Stands of up to 2 tonnes rest on four of these pads, each on top of a jack's stem. Heights are from the stem's shoulder, which is 28.6 mm across; above it a thread M14 x 1.5 rises 17. When the jack is down, the pad must lie flush with a deck surface at height 24, inside a hole of 120, and rest on a column 64 across whose top is level with the shoulder. The stand's steel bearers are 150 wide, and the vehicle may park 25 off their middle. Each pad carries 4.9 kN, and 10 if the stand rocks. With four to a vehicle and 40 vehicles, 160 are needed a year.

A 150 mm bearer with 25 mm of parking error either way leaves 100 for the pad, and that also gives 10 mm of air all round in the deck hole. I turn it from C45 bar in two chuckings and blacken it; steel bearers would wear a soft pad.

The stem's shoulder carries the load, not the thread: 10 kN on the ring between 14 and 28.6 mm is about 20 MPa. The thread only holds the pad on. It is cut 19.3 deep in a hole of 21.6, so the stem's end never touches bottom, and 2.4 mm of steel closes the top.

The body is 27 high. A recess 72 wide and 3 deep underneath takes the column's end, so the pad rests on the column at the right height while its rim hangs round it. The top edge has a 1 mm chamfer.

The model, in build123d:

```python
"""Lift pad, with the jack down. Z is up from the ground: the stem's shoulder lies at 226, the deck's surface at 250."""

import math
from build123d import *

DECK_TOP = 250
STROKE = 100
PAD_D = 100
PAD_H = 27
NUT_Z = (71, 95)
STEM_FLANGE = 12
BUSH, WIPER, PAD_THREAD, PAD_THREAD_L, PAD_ROOM = (30, 34, 15), (30, 38, 4), 14, 17, 72
STEM_FLANGE_TOP = NUT_Z[1] + STEM_FLANGE
GUIDE_TOP = STEM_FLANGE_TOP + STROKE
COLUMN_TOP = GUIDE_TOP + BUSH[2] + WIPER[2]


def broken(points):
    """A closed outline in which a point with a third value is chamfered by that much."""
    out = []
    for k, point in enumerate(points):
        if len(point) == 2:
            out.append(point)
            continue
        for other in (points[k - 1], points[(k + 1) % len(points)]):
            share = point[2] / math.dist(point[:2], other[:2])
            out.append((point[0] + (other[0] - point[0]) * share, point[1] + (other[1] - point[1]) * share))
    return out


def half_section(points):
    """What is revolved about Z: points are (radius, z)."""
    with BuildSketch(Plane.XZ) as section:
        Polygon(*broken(points), align=None)
    return section.sketch


PAD_TAP, PAD_DRILL, PAD_CORE = PAD_THREAD_L + 2.3, PAD_THREAD_L + 4.6, PAD_THREAD - 1.5  # M14 x 1.5
PAD = [(PAD_D / 2, DECK_TOP - PAD_H, 0.5), (PAD_D / 2, DECK_TOP, 1), (0, DECK_TOP), (0, COLUMN_TOP + PAD_DRILL), (PAD_CORE / 2, COLUMN_TOP + PAD_DRILL), (PAD_CORE / 2, COLUMN_TOP + PAD_TAP),
       (PAD_THREAD / 2, COLUMN_TOP + PAD_TAP), (PAD_THREAD / 2, COLUMN_TOP), (PAD_ROOM / 2, COLUMN_TOP), (PAD_ROOM / 2, DECK_TOP - PAD_H, 0.5)]

with BuildPart() as pad:
    revolve(half_section(PAD), Axis.Z)

result = pad.part
```
